After gluing, a hand hole in the floor of a display stand has to be closed from below, so that nothing falls out of the room above; only one is made. From the stand's axis, the hole is bounded by x -135, y -35, a line 35 mm inside a panel that runs out at -60 degrees, and an arc of radius 461.7 mm, with 25 mm corners. A caster pad on the same underside begins at x -155 and must stay clear, and the closure carries only crumbs or a dropped spoon, in dry use.

With almost no load, the lightest sheet will do: 0.5 mm card, cut by laser. It adds little weight and bends enough to be pressed flat against the floor from below.

The outline follows the hole with 10 mm of overlap all round, as a land for glue. Its edges therefore lie at x -145 and y -25, 25 mm from the slanting panel, and on radius 471.7 mm. The rear edge still clears the caster pad by 10 mm.

The corners grow from 25 to 35 mm radius, so the overlap keeps its width round them. There are no holes or folds, since the piece is glued on and is not meant to come off.

CAD program (build123d, mm):

```python
"""Near cover."""

from math import cos, radians, sin
from build123d import *

BOARD = 1.5
SKIN = 0.5
GLUE, PLAY = 0.1, 0.2
COUNTER_R = 500
WALL_R = COUNTER_R - BOARD - PLAY
WALL_IN = WALL_R - BOARD
CORE_R = WALL_IN - GLUE
BULKHEAD_X = -170
SIDE_ANGLE = 60
HAND_HOLE_MARGIN, HAND_HOLE_ROUND, COVER_LAP = 35, 25, 10  # the hole's margin and corner radius, and the cover's overlap
NEAR_ROOM = (-1, SIDE_ANGLE)


def polar(r, angle, z=0):
    return Vector(r * cos(radians(angle)), r * sin(radians(angle)), z)


def hand_hole(side, angle, lap=0):
    """The floor of a closed room, less a margin along the round wall and the panels at y = 0, at BULKHEAD_X and at that angle."""
    margin = HAND_HOLE_MARGIN - lap
    apex = polar(margin / cos(radians(angle / 2)), side * (90 + angle / 2))
    rear = Vector(BULKHEAD_X + margin, apex.Y)
    corners = [apex, apex + polar(2 * CORE_R, side * angle), rear + polar(2 * CORE_R, side * 90), rear]
    with BuildSketch() as hole:
        Polygon(*corners[::side], align=None)
        Circle(CORE_R - margin, mode=Mode.INTERSECT)
        fillet(hole.vertices(), HAND_HOLE_ROUND + lap)
    return hole.sketch


with BuildPart() as part:
    extrude(hand_hole(*NEAR_ROOM, COVER_LAP), amount=SKIN)

result = part.part
```
